- Meters water from a floor robot's tank to the mopping cloth under it, with no moving parts.
- Datum: underside of the tank's base.
- It sits in a round bore, 5.2 mm across and 4 mm long, that opens into the tank above.
- The cloth is 2 mm thick, and its upper face lies 0.2 mm above the datum where nothing else presses on it.
- The water stands up to about 13 mm deep.
- It must stay in place when the cloth is pulled off, and let no water run past it.
- Tap water, traces of cleaner.
- Four to a tank, 400,000 a year.

Felt does this job by itself: water creeps through its fibres slowly, while an open hole would run. The wick is a plain plug, 6 mm across, cut from 5 mm felt sheet.

It is pressed into a 5.2 mm bore. The 0.8 mm of squeeze holds it without glue, which could clog the fibres, and closes the way round its side.

The length exceeds the bore's by 1 mm. About 0.3 mm stands out below, so the felt presses into the cloth and wets it by contact. The other 0.7 mm stands above the bore's rim.

A round plug has no right way up and is simple to fit. A steel-rule die cuts many from each sheet. The flow depends on the felt's density and is to be tested. It does not stop when the robot stands still.

CAD program (CadQuery, mm):

```python
"""Wick. Meters the water to the cloth. z = 0 is its lower end, 0.3 mm below the underside of the tank's base."""

import cadquery as cq

WICK_D = 6

result = cq.Workplane("XY").circle(WICK_D / 2).extrude(5)
```
